An instrument's sheet-steel cover is open at the back, where a removable panel closes it. Six small parts inside the cover's side walls give the panel's screws something to hold.
- Cover wall: flat 1.5 mm mild steel, powder-coated once the part is on it. The part stays on for good.
- Panel: its inner face is square to the wall and lies on the part. Each M4 screw is 11 mm from the wall's inner face.
- The panel comes off for service, so the thread must last and must stay in place when the screw is out. Nobody can reach behind it with a spanner.
- Load: the panel with its fan and inlet weighs about 3.2 kg, so each of the six carries 3.2 x 9.81 / 6 = 5 N along the wall.
- Indoor use.
- 300 instruments a year, so 1,800 parts.

A wall and a panel at right angles call for a plain angle. I cut it by laser from 2 mm DC01 and bend it once, with an inside radius of 2 mm. It is the same kind of steel as the cover, so it spot-welds to the wall and takes the same powder.

The leg on the wall is 20 mm long and 18 mm wide. Past the bend, 16 mm of it is flat, which is room for the weld electrodes. The other leg carries the panel and reaches 18 mm from the wall.

Two millimetres of sheet would give an M4 screw fewer than three turns of thread. The hole is therefore 5.4 mm, for a pressed-in M4 nut that stays put when the screw is out. Its centre is 11 mm from the wall's face, as the panel asks. That leaves 4.3 mm of metal between the hole and the free end, and the hole's edge is 4.3 mm from the start of the bend, so bending does not pull it oval. A load of 5 N hardly matters.

CAD program (build123d, mm):

```python
"""Panel lug. The origin is the hole's centre, on the face that the panel lies on.
The cover wall's inner face is at x = 11, and the leg on it runs along +z, away from the panel."""

import math
from build123d import *

SIDES = (-1, 1)
CLINCH_HOLE = 5.4
LUG, LUG_T, LUG_HOLE, LUG_LEG = 18, 2, 11, 20


def bent(line, t, radii=None):
    """The section of a sheet t thick along its middle line; inside radii are t unless given."""
    points = [Vector(p) for p in line]
    ways = [(b - a).normalized() for a, b in zip(points, points[1:])]
    edges, ends = [], []
    for side in SIDES:
        off = [Vector(-w.Y, w.X) * side * t / 2 for w in ways]
        here = points[0] + off[0]
        ends.append((here, points[-1] + off[-1]))
        for k, r in enumerate(radii or [t] * (len(line) - 2)):
            reach = (r + t / 2) * math.tan(math.radians(ways[k].get_angle(ways[k + 1])) / 2)
            a, b = points[k + 1] - ways[k] * reach + off[k], points[k + 1] + ways[k + 1] * reach + off[k + 1]
            edges += [Edge.make_line(here, a), Edge.make_tangent_arc(a, ways[k], b)]
            here = b
        edges.append(Edge.make_line(here, ends[-1][1]))
    return Face(Wire(edges + [Edge.make_line(a, b) for a, b in zip(*ends)]))


hole = CLINCH_HOLE

wall = LUG_HOLE - LUG_T / 2
with BuildPart() as tab:
    with BuildSketch(Plane.XZ):
        add(bent([(LUG_HOLE - LUG, LUG_T / 2), (wall, LUG_T / 2), (wall, LUG_LEG)], LUG_T))
    extrude(amount=LUG / 2, both=True)
    Hole(hole / 2)

result = tab.part
```
